In a grease separator, a box that collects fat slides into a compartment through a front opening 156 mm wide, whose lower edge is 15 mm above the compartment's floor. The box is 148 wide and 134 deep and weighs about 3 kg full. It needs support at both sides, level with the opening's lower edge, and guidance so that it goes in straight; the compartment is 138 mm deep inside. Fat drips on the floor below and staff wipe it out. Each unit takes two identical pieces, so 3,000 are needed a year. They are stitch-welded to the compartment's floor and toed in by 1°, so that their guides stand about 157 mm apart at the front and 152 mm at the back.

One piece does both jobs, as a Z folded from 1.5 mm 304 on the press brake. Its lower leg stands on the compartment floor and holds the shelf 15 mm up, so the box slides over the opening's edge without a step. The shelf is about 23 mm wide at its feet and 20 mm between them: even with the box 8 mm away from the guide, some 12 mm of its flat still bears.

The outer edge turns up 12 mm as a guide for the box's side. At 132 mm long, the runner supports nearly the whole depth of the box and fits the 138 mm compartment.

Both ends are alike, so one part serves left and right when turned round. The load is about 15 N a piece, far below what the sheet can carry; the flange lengths follow from guiding and folding, not from strength.

The leg is cut away between two feet, each 20 mm long, at its ends. A full-length leg would shut off the floor under the shelf, a strip at least 23 mm wide on each side, where fat collects and staff couldn't wipe it out. The bend goes with the leg, since the press brake can't fold an edge that has no flange beyond it. That leaves an opening 92 mm long and 13.5 mm high for a cloth on a scraper; a blade 70 mm wide on a flat handle 15 mm wide reaches 27 mm past the opening's ends, and so behind the feet too. The feet still carry the load easily, at about 20 MPa, and the part still serves both sides.

The model, in OpenSCAD:

```openscad
// Oil box runner. Stands on the compartment's floor, carries the box level with the opening's lower edge, and guides it.
//
// z = 0 is the top of the shelf, so the compartment's floor lies at z = -15; x = 0 is the guide's face toward the box.

$fn = 96;

T = 1.5;
MID = T / 2;
SILL_H = 15;
RUNNER_L = 132;
RUNNER_W = 22;
RUNNER_H = 12;
FOOT_L = 20; // one at each end of the leg

// Folded sheet, with an inside radius of one thickness at each corner
INNER_R = T;
OUTER_R = 2 * T;

// Centres of the two bends, in x and z
GUIDE_BEND = [INNER_R, INNER_R];
LEG_BEND = [RUNNER_W + MID - OUTER_R, -OUTER_R];

// Points of a quarter arc about c, from angle a to angle b
function arc(c, r, a, b) =
    let (n = $fn / 4)
    [for (i = [0 : n]) c + r * [cos(a + (b - a) * i / n), sin(a + (b - a) * i / n)]];

module profile() {
    polygon(concat(
        [[-T, RUNNER_H]],
        arc(GUIDE_BEND, OUTER_R, 180, 270),
        arc(LEG_BEND, INNER_R, 90, 0),
        [[RUNNER_W - MID, -SILL_H], [RUNNER_W + MID, -SILL_H]],
        arc(LEG_BEND, OUTER_R, 0, 90),
        arc(GUIDE_BEND, INNER_R, 270, 180),
        [[0, RUNNER_H]]
    ));
}

difference() {
    rotate([90, 0, 0])
        linear_extrude(height = RUNNER_L, center = true)
            profile();

    // Leg and bend are cut away between the feet, so that the floor under the shelf can be wiped
    translate([RUNNER_W + MID - OUTER_R, -(RUNNER_L - 2 * FOOT_L) / 2, -3 * SILL_H / 2])
        cube([2 * OUTER_R, RUNNER_L - 2 * FOOT_L, 3 * SILL_H]);
}
```
